Under the front hood of a spray drone, one floor carries the flight controller, camera and radar ahead of the frame. Design that floor. Datum: the middle of the front beam's screw line, on its top face; y forward, mm.

- Beam: 25.4 wide; M6 screws at x ±102 and ±134. From x ±150 outward the arms' hinge blocks stand 1.25 above its top face; stay between them.
- Hood: rests on the floor's top, with M4 screws at (±112, 34) and (±84, 116). Its outline passes (±198, 16), (±140, 108) and (±70, 158), with rounded corners; stay inside it.
- Two props from below share the screws at (±84, 116).
- Controller case: M4 at (±69, 44) and (±69, 88). It needs a 3 mm air hole at (30, 78).
- Camera and radar, 0.32 kg together, hang on M4 at (±45, 140). Their leads rise through a 25 mm grommet at (0, 50).
- Hard landings give 3 g. Wet from below.
- 500 a year.

All the neighbours meet this floor on flat faces, so it can stay a flat sheet without a single bend. I cut it by laser from 1.9 mm 5052-H32, which resists wet and spray liquid, and every hole comes in the same cut.

The props allow the thin sheet. The camera and radar weigh about 10 N at 3 g and hang only 24 mm ahead of the props' screws. Without props the sheet would reach 140 mm out from the beam's screws.

At the beam the floor is 296 mm wide, to take the four M6 screws and stay 2 mm clear of the hinge block on each side. It keeps that width as far as y 83, then narrows to 136 mm at the front, 155 mm ahead of the datum, which keeps it inside the hood's outline. The front corners are rounded by 20 and 25 mm.

Both faces' outer edges are broken by 0.3 mm, so that they don't cut hands and the coat holds on them.

CAD program (FreeCAD, mm):

```python
"""Nose tray. The brief's datum lies at (0, 362, 0); z = 0 is the underside, which rests on the beam."""

import math
import FreeCAD as App
import Part
from FreeCAD import Vector

BEAM_W = 25.4
END_Y = 362
END_END = 150
TENON_SCREWS = (16, 48)
EDGE_BREAK = 0.3  # cut edges of pieces that are too large to tumble
TRAY_T = 1.9
STRUT_HEAD = (84, 478)
HOOD_SCREWS = [(sx * x, y) for x, y in ((112, 396), STRUT_HEAD) for sx in (-1, 1)]
CASE_Y = 428
CASE_VENT = (30, 440)
CASE_SCREWS = [(sx * 69, sy * 22) for sx in (-1, 1) for sy in (-1, 1)]
NOSE_Y = 502
NOSE_WAY = (0, 412)
NOSE_WAY_D = 25
SENSOR_SCREW = 45
CLEAR = {3: 3.4, 4: 4.5, 5: 5.5, 6: 6.6, 8: 9}


def outline(corners):
    """A face through corners (x, y), or (x, y, radius) where the corner is round."""
    points, spans = [Vector(c[0], c[1], 0) for c in corners], []
    for k, (corner, here) in enumerate(zip(corners, points)):
        back = (points[k - 1] - here).normalize()
        on = (points[(k + 1) % len(points)] - here).normalize()
        radius, half = corner[2] if len(corner) > 2 else 0, back.getAngle(on) / 2
        run = radius / math.tan(half)
        middle = here + (back + on).normalize() * (radius / math.sin(half) - radius) if radius else None
        spans.append((here + back * run, middle, here + on * run))
    edges = []
    for (start, middle, end), following in zip(spans, spans[1:] + spans[:1]):
        if middle is not None:
            edges.append(Part.Arc(start, middle, end).toShape())
        if (following[0] - end).Length > 1e-6:
            edges.append(Part.LineSegment(end, following[0]).toShape())
    return Part.Face(Part.Wire(edges))


def about_y(half):
    return half + [(-c[0], *c[1:]) for c in half[::-1]]


def holes(places, radius):
    return [Part.makeCylinder(radius, TRAY_T + 2, Vector(x, y, -1)) for x, y in places]


TRAY_PLAN = about_y([(END_END - 2, END_Y - BEAM_W / 2, 3), (END_END - 2, 445, 20), (68, 517, 25)])
NOSE_SCREWS = [(sx * SENSOR_SCREW, NOSE_Y) for sx in (-1, 1)]
TRAY_SCREWS = [(sx * (END_END - out), END_Y) for sx in (1, -1) for out in TENON_SCREWS]

tray = outline(TRAY_PLAN).extrude(Vector(0, 0, TRAY_T))
tray = tray.makeChamfer(EDGE_BREAK, [e for e in tray.Edges if e.BoundBox.ZLength < TRAY_T / 2])
tray = tray.cut(
    holes(TRAY_SCREWS, CLEAR[6] / 2)
    + holes(HOOD_SCREWS + NOSE_SCREWS + [(x, CASE_Y + y) for x, y in CASE_SCREWS], CLEAR[4] / 2)
    + holes([NOSE_WAY], NOSE_WAY_D / 2)
    + holes([CASE_VENT], 1.5)
)

result = tray
Part.show(result)
```
